A patient's forearm should rest on something wider than the edge of a steel plate. Inside the trainer's armrest pad stands an upright plate, 6.35 mm thick. Your part projects from its outer face and spreads the load into the foam.

Datum is the armrest pivot. Between 36 and 249 mm forward of it, the upright plate offers steel at a height of 29 to 31 mm. The foam's outer side is 47.6 mm from the plate's outer face, and its top is 43 to 52 mm above the pivot. The part must not be felt through the foam from the side or from above.

The forearm presses down with up to 400 N, in the worst case all of it at the outer edge. It is fully enclosed and never seen. The yearly need is 600.

This is a small cantilever along the whole forearm, and a flat strip is enough: 208 × 40 mm, 2.28 mm thick, laser cut from S355.

The length uses nearly all of the upright plate that is available at that height, which gives a long weld and a low stress. With all 400 N at the outer edge, the root sees 400 × 40 = 16,000 N·mm. The strip's section modulus is 208 × 2.28² / 6 = 180 mm³, so the stress is 89 MPa, a quarter of yield. Thinner sheet would save a few grams and be harder to weld to a 6.35 mm plate without distortion.

Stopping at 40 mm leaves 7.6 mm of foam at the side, and there is 11 to 21 mm above. The corners are left square because they are buried in the pad. It has no holes or folds. It is welded on and powder coated with the plate.

CAD program (OpenSCAD, mm):

```openscad
// Armrest shelf. x runs along the armrest, y across it and z up.
//
// The origin is the middle of the underside: 140 mm forward of the armrest pivot, 29 mm above it, and 20 mm out from the upright plate's outer face.

$fn = 96;

shelf = [208, 40, 2.28];

translate([-shelf[0] / 2, -shelf[1] / 2, 0])
    cube(shelf);
```
